The index and middle fingers of a prosthetic hand swing on one common pin, pushed in from the index side. Measure from that outer face.
- Finger slots: 4.9 to 12.1 mm and 21.9 to 29.1 mm. Each finger's tongue has a round 5.6 mm bore.
- The palm's seat is flat-sided, 4.5 mm across. It is 7.1 mm high for the first 3 mm, then 5.6 mm.
- From 34.8 to 35.9 mm a sill raises the seat's lower edge to 2.25 mm below the axis. Behind it is a room down to 3.2 mm below the axis, ending at 37.8 mm and open underneath for a blade.
- The pin must stay in by itself, and come out by hand with that blade.
- Each finger pulls on it with 31 N and swings 90°. A knock on one fingertip pulls it forward with 100 N.
- Ten a year.

Both fingers should turn on solid shank, so the pin is solid for 30.2 mm. That carries it through both slots and 1.1 mm into the far lug. Half of a knock's 100 N on 1.1 × 3.1 mm of flat there is about 15 MPa.

The last 7 mm are two legs with a 2.2 mm slit. They taper to a 4 mm neck, stand clear of the seat and carry no working load. Their barbs measure 5.5 mm, so they pass the 5.6 mm bores freely. The lower one drops 0.5 mm behind the sill, where a blade can lift it.

The shank is 5.2 mm across with flats 4.2 mm apart, and the head is 6.8 mm wide and 3 mm long. PLA printed on a flat puts the beads along the legs. Overall length is 37.2 mm.

CAD program (build123d, mm):

```python
"""Long knuckle pin, from its head's outer face along +Y.

It lies on a flat, as printed; in the palm X stands upright, with one leg above the other.
"""

from collections import namedtuple
from build123d import *

FINGER_PITCH = 17
BOSS_HALF = 10.5
SLOT_W = 7.2
LEAD_IN = 0.3
DIGIT_BORE = 5.6
PIN_PLAY = 0.4
PIN_FLAT = 0.5             # off each side: the pin lies on the bed, and bears in its seat, on these flats
HEAD_OVER = 1.2
BARB_LAND = 0.3
Fit = namedtuple("Fit", "bore barbs neck lips nose eye waist slit")
KNUCKLE_FIT = Fit(DIGIT_BORE, 5.5, 4, (2.25, DIGIT_BORE / 2), 1, 1.1, (6.8, 2.8), (7, 2.2, 2.2))
JOURNAL = 1.1              # a knuckle pin's solid shank reaches so far into the far lug
PIN_REACH = SLOT_W / 2 + JOURNAL + KNUCKLE_FIT.slit[0]   # from the middle of its last digit to its end
LONG_PIN, SHORT_PIN, THUMB_PIN = ((start + PIN_REACH, 3, KNUCKLE_FIT) for start in (1.5 * FINGER_PITCH, FINGER_PITCH / 2, BOSS_HALF))
FAR = 60                   # cuts run out so far


def snap_pin(length, head, fit, capped=False):
    """A pin along +Y from its keyed head. Its barbs pass the running bore, and spring out behind the last, narrower eye.

    The neck is two flats, which leave the legs their whole width; under a cap, whose eye is round, it is round.
    """
    bore, nose, barb, neck, (leg, root, mouth) = fit.bore, fit.nose, fit.barbs / 2, fit.neck / 2, fit.slit
    radius = (bore - PIN_PLAY) / 2
    thick, shoulder, (taper, waist) = 2 * (radius - PIN_FLAT), length - nose, (length - back for back in fit.waist)
    with BuildPart() as part:
        # Shank and barbs
        with BuildSketch(Plane.XY):
            Polygon((0, 0), (radius, 0), (radius, taper), (neck, waist), (neck, shoulder), (barb, shoulder),
                    (barb, shoulder + BARB_LAND), (neck, length), (0, length), align=None)
            if not capped:
                mirror(about=Plane.YZ)
        if capped:
            revolve(axis=Axis.Y)
            with BuildSketch(Plane.XZ.offset(-shoulder)):  # oval barbs pass the round eye as the legs close
                Circle(bore)
                Ellipse(barb + 0.05, neck + 0.05, mode=Mode.SUBTRACT)
            extrude(amount=-nose, mode=Mode.SUBTRACT)
        else:
            extrude(amount=radius, both=True)
            with BuildSketch(Plane.XY):
                Polygon((0, 0), (radius, 0), (radius, shoulder), (barb, shoulder), (barb, shoulder + BARB_LAND),
                        (radius - LEAD_IN / 2, length), (0, length), align=None)
            revolve(axis=Axis.Y, mode=Mode.INTERSECT)
        Box(FAR, 2 * FAR, thick, mode=Mode.INTERSECT)

        # Head and slit
        with BuildSketch(Plane.XY):
            RectangleRounded(bore + HEAD_OVER, head, 0.3, align=(Align.CENTER, Align.MIN))
        extrude(amount=thick / 2, both=True)
        with BuildSketch(Plane.XY):
            with Locations((0, length - leg + root / 2)):
                Circle(root / 2)
                Polygon((-root / 2, 0), (root / 2, 0), (mouth / 2, leg - root / 2), (-mouth / 2, leg - root / 2), align=None)
        extrude(amount=thick, both=True, mode=Mode.SUBTRACT)
    return part.part


result = snap_pin(*LONG_PIN)
```
